A fork carriage has two upright cheeks, and the upper mast rollers overhang them. Tie the cheeks together at that level so that they don't twist.

x from the centreline, y toward the forks. The cheeks' inner faces are at x = ±262, from y = 100 to 198; the carriage's back plate starts at y = 198. Each roller pushes fore and aft with 16 kN at y = 130, its middle 39 mm outside the cheek's inner face.

Lift chains of 16 mm run vertically at (±240, 140). Near full lift a pulley comes down through this level: with its chain it takes x = -172 to -144 and reaches back to y = 159, and its hanger takes x = -131 to -119. Mast crosspieces pass at y = 72 to 82. The carriage is one welded unit. 200 a year.

The rollers' force acts in a horizontal plane, so a horizontal plate takes it edge on. Each end gets 16 kN × 39 = 0.62 kN m. A tube between the cheeks would foul the chains or the pulley; a plate can be notched.

The plate spans the full 524 between the cheeks and is 98 deep, from the back plate to the cheeks' front edge, 18 clear of the passing crosspieces. Each end has a slot 28 wide for its chain, with 6 mm at either side. The cheek is then held on two lands, 26 and 44 long.

The pulley's notch, x = -184 to -112, runs back to y = 164 and leaves only 34 mm. At 20 thick that strip alone would have about 160 MPa in S355. The back plate, welded along it, shares the load.

Notch corners are rounded by 10 and 16 against cracks. The piece is plasma cut, with no machining, since welds close its small gaps.

The part in build123d (millimetres):

```python
"""Carriage rib."""

import math
from build123d import *

MAST_Y = 130
CHANNEL_T = 12
CHAIN_X = 240
SHEAVE_Y = 85
SHEAVE_R = 55
PULLEY_Y = 95
BACK_Y = 198
CARRIAGE_X = 274
CHEEK_FRONT = MAST_Y - 30
CARRIAGE_RIB_T = 20
CHAIN_ROOM = 14
PULLEY_ROOM = (-184, -112)


def corners(points, closed=True):
    """Lines through the points; a third number rounds that corner."""
    spots, edges, ends = [Vector(*p[:2]) for p in points], [], []
    for k, spot in enumerate(spots):
        if len(points[k]) < 3 or not points[k][2]:
            ends.append((spot, spot, None))
            continue
        come, go = (spot - spots[k - 1]).normalized(), (spots[(k + 1) % len(spots)] - spot).normalized()
        reach = points[k][2] * math.tan(math.radians(come.get_angle(go)) / 2)
        ends.append((spot - come * reach, spot + go * reach, come))
    for k, (start, end, way) in enumerate(ends):
        if way is not None:
            edges.append(Edge.make_tangent_arc(start, way, end))
        if (closed or k + 1 < len(ends)) and (ends[(k + 1) % len(ends)][0] - end).length > 1e-6:
            edges.append(Edge.make_line(end, ends[(k + 1) % len(ends)][0]))
    return edges


def outline(points):
    return Face(Wire(corners(points)))


def mirrored(half):
    """A whole outline from its right half."""
    return [*half, *((-p[0], *p[1:]) for p in reversed(half) if p[0])]


def across(axis, at):
    """The sketch plane across an axis: y and z across x, x and z across y, x and y across z."""
    return {"x": Plane.YZ.offset(at), "y": Plane.XZ.offset(-at), "z": Plane.XY.offset(at)}[axis]


def pad(sketch, axis, start, end, mode=Mode.ADD):
    extrude(across(axis, start) * sketch, amount=abs(end - start), dir=Vector(*(math.copysign(a == axis, end - start) for a in "xyz")), mode=mode)


def rib_end():
    """The edge that is welded to the right cheek behind a roller's stub, with a notch for the chain."""
    x, chain, notch = CARRIAGE_X - CHANNEL_T, SHEAVE_Y + SHEAVE_R, CHAIN_X - CHAIN_ROOM - 2
    return [(x, CHEEK_FRONT), (x, chain - CHAIN_ROOM), (notch, chain - CHAIN_ROOM, 10), (notch, chain + CHAIN_ROOM, 10), (x, chain + CHAIN_ROOM), (x, BACK_Y)]


(left, right), deep = PULLEY_ROOM, PULLEY_Y + SHEAVE_R + CHAIN_ROOM
with BuildPart() as rib:
    pad(outline([*mirrored(rib_end()), (left, CHEEK_FRONT), (left, deep, 16), (right, deep, 16), (right, CHEEK_FRONT)]), "z", -CARRIAGE_RIB_T / 2, CARRIAGE_RIB_T / 2)

result = rib.part
```
